At the lower end of a dispenser's vertical axis, one piece must close the housing, hold the front cover's foot and catch the slider if it overruns.

Datum: the housing's end face, on its centre line at the rail seat; y across, z forward.
- Housing: 96 wide, z −5 to 37, with M3 threads at y ±44, z 8 and 29.
- Front cover: 80 wide, back face at z 54.5, ending 7 mm below the datum. Two M3 screws come through it at y ±15, 2.8 mm below the datum.
- Two bought buffers, 12 mm across and 10 high, with M4 studs 6 long, meet the slider at y ±28, z 21.
- An overrun at full speed and force presses on the two buffers with about 500 N in all.

Indoor use; 300 a year.

An overrun bends the cap between its screws and the buffers. Each buffer takes 250 N at 16 mm from the screw line, or 4,000 N mm. The cover's foot sets the thickness at 7 mm. Across 55 mm of metal beside a buffer's thread, the stress is 4,000 x 6 / (55 x 7²) = 9 MPa, which 6061-T6 carries easily.

The same 7 mm gives the buffer studs a full through thread. It also just holds the cover's M3 threads, which enter the front edge with 1.3 mm of metal above them.

The outline follows the housing at 96 mm wide, then steps in to 78 mm to reach the cover's back. This shape, with holes from below and from the front edge, is milled from plate. Four plain holes take the screws into the housing. With these and the cover's two screws out, the cap comes off downward with its buffers.

The model, in FreeCAD:

```python
"""Z bottom cap. x runs up, y across and z forward; the datum, on the housing's end face, lies at x = -94."""

import math
import FreeCAD as App
import Part
from FreeCAD import Vector

RIGHT = Vector(1, 0, 0)
LEFT = Vector(-1, 0, 0)
UP = Vector(0, 0, 1)
BOTH = (-1, 1)
PITCH = {3: 0.5, 4: 0.7, 5: 0.8, 6: 1}
TAP_DRILL = {3: 2.5, 4: 3.3, 5: 4.2, 6: 5}
CLEARANCE = {3: 3.4, 4: 4.5, 5: 5.5, 6: 6.6}
AXIS_WALL = 5
BUFFER_AT = (28, 21)
Z_BODY_X = (-94, 213)
Z_BODY_W = 96
Z_BODY_H = 37
Z_TOP_T, Z_BOTTOM_T, Z_CAP_SCREW_Y, Z_CAP_SCREW_Z = 8, 7, 44, (8, 29)
Z_COVER_W = 80
Z_COVER_BACK = 54.5
Z_COVER_CROWN = 61
Z_COVER_SCREW_Y = 15


def outline(corners, radius):
    """A face through corners (a, b) or (a, b, radius)."""
    points = [Vector(0, c[0], c[1]) for c in corners]
    radii = [c[2] if len(c) > 2 else radius for c in corners]
    arcs = []
    for i, (p, r) in enumerate(zip(points, radii)):
        u = (points[i - 1] - p).normalize()
        v = (points[(i + 1) % len(points)] - p).normalize()
        half = u.getAngle(v) / 2
        setback = r / math.tan(half)
        middle = p + (u + v).normalize() * (r / math.sin(half) - r)
        arcs.append((p + u * setback, middle, p + v * setback))
    edges = []
    for i, (start, middle, end) in enumerate(arcs):
        edges.append(Part.LineSegment(arcs[i - 1][2], start).toShape())
        edges.append(Part.Arc(start, middle, end).toShape())
    return Part.Face(Part.Wire(edges))


def mirrored(half):
    """The corners of a symmetric outline, from those of its right half."""
    return [*half, *[(-c[0], *c[1:]) for c in reversed(half)]]


def drilled(shape, points, out, d, depth):
    """Holes from the face that looks along out."""
    for p in points:
        shape = shape.cut(Part.makeCylinder(d / 2, depth, Vector(*p), out * -1))
    return shape


def tapped(shape, points, out, m, depth, blind=True):
    shape = drilled(shape, points, out, m, depth)
    if blind:
        shape = drilled(shape, points, out, TAP_DRILL[m], depth + 2.5 * PITCH[m])
    return shape


BOTTOM_CAP_SCREWS = [(s * Z_CAP_SCREW_Y, z) for z in Z_CAP_SCREW_Z for s in BOTH]
BUFFER_SEATS = [(Z_BODY_X[0], s * BUFFER_AT[0], BUFFER_AT[1]) for s in BOTH]
Z_TOP, Z_BOTTOM = Z_BODY_X[1] + Z_TOP_T, Z_BODY_X[0] - Z_BOTTOM_T
Z_COVER_HOLES = [(x, s * Z_COVER_SCREW_Y, Z_COVER_CROWN - 1) for x in (Z_BOTTOM + 4.2, Z_TOP - 4.2) for s in BOTH]


def z_cap_front():
    """Corners of the outline's right half, from the housing's side to the cover."""
    return [(Z_BODY_W / 2, Z_BODY_H, 2), (Z_COVER_W / 2 - 1, Z_BODY_H, 3.5), (Z_COVER_W / 2 - 1, Z_COVER_BACK)]


def z_bottom_cap_outline():
    return outline(mirrored([(Z_BODY_W / 2, -AXIS_WALL), *z_cap_front()]), 1)


def make_z_bottom_cap():
    cap = z_bottom_cap_outline().translated(Vector(Z_BOTTOM, 0, 0)).extrude(RIGHT * Z_BOTTOM_T)
    cap = drilled(cap, [(Z_BOTTOM, *p) for p in BOTTOM_CAP_SCREWS], LEFT, CLEARANCE[3], Z_BOTTOM_T)
    cap = tapped(cap, BUFFER_SEATS, RIGHT, 4, Z_BOTTOM_T, blind=False)
    cap = tapped(cap, [(x, y, Z_COVER_BACK) for x, y, _ in Z_COVER_HOLES[:2]], UP, 3, 7.5)
    return cap


result = make_z_bottom_cap()
Part.show(result)
```
